Two axes of a robot cross in this housing, and it swings ±135° between fork cheeks 102 mm apart. Measure from the crossing point. On one side the bend reducer's 64 mm output ends at 45 mm, with eight M5 threads on a 46 mm circle. On the other a bearing ring with a 58 mm pilot seats at 49.5 mm, with four M4 screws on a 67 mm circle. Ahead, the roll reducer seats at 85 mm: a 72 mm body 25 mm deep, and twelve M3 screws on an 81 mm circle. Its motor, 60 mm square and 88 mm long with a 50 mm pilot and M4 screws on a 70 mm circle, goes in from behind and seats at 44 mm. Its plug stands 6 mm off its side, toward the bearing ring, and the leads come in through that ring. A set screw 53 mm ahead must be reachable from outside. A cap closes the rear at −53 mm, with four M3 screws 40 mm apart along the bend axis and 86 mm across it. Both axes are set to zero by marks. For the bend, a 6 mm key lies in a notch here and in one in the fork's tip, 65.5 mm ahead on the bearing ring's side. For the roll, a gauge with two pins enters a 4 mm hole here and one in the tool flange, which at zero stands 42° round the roll axis, from the model's +y toward +z. The load puts about 60 N·m on the bend axis, 137 N·m at peak. 200 a year.

Motor and reducer sit on one line inside the housing, so it is a shell with one inner wall. A356, sand cast round one core, keeps it light, since its weight hangs at the end of the arm.

It is 99 mm wide, which leaves 1.5 mm to each cheek. The inner wall runs from 44 to 59 mm. The motor bolts to its rear and the reducer enters from the front, both on bores of the same line.

The bend reducer's screws go in from inside, through the 58 mm opening opposite. Their heads stand in spot-faced seats, with 6.5 mm of metal under them. That opening and the rear one also let the core be held and cleared.

A threaded M10 port in the side reaches the set screw and serves for grease too. Four sides are milled; tumbling breaks the edges.

The roll axis's gauge hole lies at 42° round the axis, in line with the flange's at zero. In the flange's own frame that hole is at 132°, but at zero this frame is turned back by 90°: with a hole at 132° here, the gauge would set that axis 90° wrong.

The model, in CadQuery:

```python
"""Wrist body. The origin is the point where the axes cross; x runs ahead along the roll axis, z along the bend axis toward the bearing ring."""

import math
import cadquery as cq

STOCK = 3  # machining stock on castings
DRAFT = 1.5
ZERO_HOLE = (4, 5.5)  # one on either side of a joint: a gauge with two pins enters both when the axis stands at zero
PITCH = {3: 0.5, 4: 0.7, 10: 1}
CLEAR = {5: 5.5}


def polar(r, angle):
    return r * math.cos(math.radians(angle)), r * math.sin(math.radians(angle))


def ring(pcd, count, start=0):
    return [polar(pcd / 2, start + 360 * k / count) for k in range(count)]


J6_SERVO_PILOT = 50
J6_SERVO_SCREWS = ring(70, 4, 45)
WRIST_MARK = (63, 73, 18)
ZERO_KEY = 6
J5_FACE = 45
J5_OUT_D = 64
J5_OUT_SCREWS = ring(46, 8, 22.5)
RING_SCREWS = ring(67, 4, 45)
RING_PILOT = 58
WRIST_HALF = 49.5
WRIST_BACK = -53
WRIST_NOSE = 85
WRIST_ROWS = [(WRIST_BACK - STOCK, 51, 47, 4), (0, 52, 47.5, 4), (35, 51.5, 47.5, 3.2), (65, 50, 48.5, 2.2), (WRIST_NOSE + STOCK, 49, 49, 2)]  # x, half depth, half width, fullness
WRIST_CAP_SCREWS = [(y, z) for y in (43, -43) for z in (20, -20)]  # y, z
J6_MOTOR_SEAT = 44
J6_BODY_D = 72
J6_DEPTH = 25
J6_CASE_SCREWS = ring(81, 12, 15)
J6_SET_SCREW, J6_PLUG_SEAT, J6_ZERO = 53, 51, 74  # the wave generator's set screw is reached through the grease port
FLANGE_MARK = (132, 11)  # the tool flange's zero hole in its own frame: turn, height; at zero that frame is turned back by 90 degrees here


def level(z, up=1):
    """A face at height z that looks up (1) or down (-1)."""
    return cq.Plane((0, 0, z), (1, 0, 0), (0, 0, up))


def across(x, out=1):
    """A face at x that looks along +x (1) or -x (-1); its own y is the piece's."""
    return cq.Plane((x, 0, 0), (0, 0, -out), (out, 0, 0))


def turned(on, spots, *profile):
    """Turned tools through corners (r, z), one at each spot of a face."""
    tool = cq.Workplane("XZ").polyline(profile).close().revolve(360, (0, 0), (0, 1)).val()
    return cq.Workplane(on).pushPoints(spots).eachpoint(lambda loc: tool.moved(loc), True)


def point(d, angle=140):
    """Height of a drill's point: 140 degrees in carbide, 118 on the drill press."""
    return d / 2 / math.tan(math.radians(angle / 2))


def bored(on, d, depth, lead=0.5):
    """A seat, H7 where something fits in it, with its lead-in."""
    return turned(on, [(0, 0)], (0, 0), (d / 2 + lead, 0), (d / 2, -lead), (d / 2, -depth), (0, -depth))


def drilled(on, spots, d, depth, tip=140):
    return turned(on, spots, (0, 0), (d / 2, 0), (d / 2, -depth), (0, -depth - point(d, tip)))


def tapped(on, spots, m, depth, drill=None, tip=140):
    """Threads to that depth; the tap drill goes three pitches further, or as deep as given."""
    core, deep = round(m - PITCH[m] + 0.01, 1), drill or depth + 3 * PITCH[m]
    return turned(on, spots, (0, 0), (m / 2, 0), (m / 2, -depth), (core / 2, -depth), (core / 2, -deep), (0, -deep - point(core, tip)))


def section(x, y, z, n, slope):
    """The outline across X at x: y half deep, z half wide. n: 2 an ellipse, 3 full, 6 nearly square. Both halves lean in from the middle by slope, the draft."""
    edges = []
    lean = min(slope * z, 0.6 * y)
    for high in (z, -z):
        fine = []
        for k in range(401):
            t = k * math.pi / 400
            rise = math.sin(t) ** (2 / n) if 0 < k < 400 else 0
            wide = math.copysign(abs(math.cos(t)) ** (2 / n), math.cos(t))
            fine.append(cq.Vector(x, (y - lean * rise) * wide, high * rise))
        run = [0]
        for a, b in zip(fine, fine[1:]):
            run.append(run[-1] + (b - a).Length)
        points = [fine[0]]
        for k in range(1, 12):
            s = run[-1] * k / 12
            i = sum(r <= s for r in run) - 1
            points.append(fine[i] + (fine[i + 1] - fine[i]) * ((s - run[i]) / (run[i + 1] - run[i])))
        points.append(fine[-1])
        ways = [cq.Vector(0, -lean, way * high).normalized() * (run[-1] / 12) for way in (1, -1)]
        edges.append(cq.Edge.makeSpline(points, tangents=ways, parameters=list(range(13)), scale=False))
    return cq.Wire.assembleEdges(edges)


def even(rows, count=20):
    """Rows at even steps, on curves that pass through the given ones and never overshoot them: a loft through uneven sections bulges."""
    steps = [math.hypot(b[0] - a[0], max(abs(b[1] - a[1]), abs(b[2] - a[2]))) for a, b in zip(rows, rows[1:])]
    rates = [[(v - u) / h for u, v in zip(a, b)] for a, b, h in zip(rows, rows[1:], steps)]
    slopes = [rates[0], *([2 * p * q / (p + q) if p * q > 0 else 0 for p, q in zip(a, b)] for a, b in zip(rates, rates[1:])), rates[-1]]
    out = []
    for i in range(count):
        s, k = i * sum(steps) / (count - 1), 0
        while k < len(steps) - 1 and s > steps[k]:
            s, k = s - steps[k], k + 1
        t, h = s / steps[k], steps[k]
        out.append([
            (1 + 2 * t) * (1 - t) ** 2 * a + t * (1 - t) ** 2 * h * p + t * t * (3 - 2 * t) * b + t * t * (t - 1) * h * q
            for a, b, p, q in zip(rows[k], rows[k + 1], slopes[k], slopes[k + 1])
        ])
    return out


def body(rows):
    """A smooth solid along X through rows (x, half depth, half width, fullness)."""
    rows = even(rows)
    wires = []
    for k, row in enumerate(rows):
        a, b = rows[max(k - 1, 0)], rows[min(k + 1, len(rows) - 1)]
        steep = min(math.hypot(1, (b[1] - a[1]) / (b[0] - a[0])), 4)
        wires.append(section(*row, math.tan(math.radians(DRAFT)) * steep))
    return cq.Workplane(obj=cq.Solid.makeLoft(wires))


def wrist_skin():
    start, end, width = WRIST_MARK
    pads = cq.Workplane("XY").circle(92 / 2).extrude(WRIST_HALF + STOCK, taper=DRAFT).mirror("XY", union=True)
    mark = (
        cq.Workplane("XY", origin=((start + end) / 2, 0, 40))
        .placeSketch(cq.Sketch().rect(end - start, width).vertices().fillet(2))
        .extrude(WRIST_HALF + STOCK - 40, taper=DRAFT)
    )
    return body(WRIST_ROWS).union(pads).union(mark)


def wrist_room():
    x0, x1 = WRIST_BACK - 30, J6_MOTOR_SEAT - STOCK
    return (
        cq.Workplane("XY")
        .box(x1 - x0, 76, 72, centered=False)
        .translate((x0, -38, -33))
        .edges("|X and <Z").fillet(8)
        .edges("|X and >Z").fillet(12)
    )


near, far, nose, back = level(WRIST_HALF), level(-WRIST_HALF, up=-1), across(WRIST_NOSE), across(WRIST_BACK, out=-1)
motor = across(J6_MOTOR_SEAT, out=-1)
j6_port = cq.Plane((J6_SET_SCREW, -J6_PLUG_SEAT, 0), (1, 0, 0), (0, -1, 0))
zero_turn = FLANGE_MARK[0] - 90
zero_face = cq.Plane((J6_ZERO, *polar(WRIST_ROWS[-1][1] + 1.5, zero_turn)), (1, 0, 0), (0, *polar(1, zero_turn)))

# the open faces
faces = cq.Workplane("XY", origin=((WRIST_BACK + WRIST_NOSE) / 2, 0, 0)).box(WRIST_NOSE - WRIST_BACK, 110, 2 * WRIST_HALF)
wrist = wrist_skin().cut(wrist_room()).intersect(faces)

# the bearing ring's side
key_slot = (
    cq.Workplane("XY", origin=((WRIST_MARK[0] + WRIST_MARK[1]) / 2, 0, WRIST_HALF))
    .slot2D(WRIST_MARK[1] - WRIST_MARK[0] + ZERO_KEY, ZERO_KEY)
    .extrude(-2.5)
)
wrist = (
    wrist.cut(key_slot)
    .cut(bored(near, RING_PILOT, 14))
    .cut(tapped(near, RING_SCREWS, 4, 8, drill=12))
)

# the bend drive's side
counterbores = cq.Workplane(level(-33)).pushPoints(J5_OUT_SCREWS).circle(9.5 / 2).extrude(-5.5)
wrist = (
    wrist.cut(counterbores)
    .cut(bored(far, J5_OUT_D, WRIST_HALF - J5_FACE))
    .cut(drilled(level(-J5_FACE, up=-1), J5_OUT_SCREWS, CLEAR[5], 8))
)

# nose and back
wrist = (
    wrist.cut(bored(nose, J6_BODY_D, J6_DEPTH + 1))
    .cut(tapped(nose, J6_CASE_SCREWS, 3, 10))
    .cut(tapped(back, [(z, y) for y, z in WRIST_CAP_SCREWS], 3, 8))
)

# the roll motor's seat
motor_seat = cq.Workplane(motor).rect(63, 63).extrude(STOCK + 1).edges("|X").fillet(8.2)
wrist = (
    wrist.cut(motor_seat)
    .cut(bored(motor, J6_SERVO_PILOT, WRIST_NOSE - J6_DEPTH - J6_MOTOR_SEAT))
    .cut(tapped(motor, J6_SERVO_SCREWS, 4, 10.5))
)

# grease port and zero hole
wrist = (
    wrist.cut(tapped(j6_port, [(0, 0)], 10, 10, J6_PLUG_SEAT - J6_SERVO_PILOT / 2 + 1, 118))
    .cut(drilled(zero_face, [(0, 0)], *ZERO_HOLE, tip=118))
)

result = wrist
```
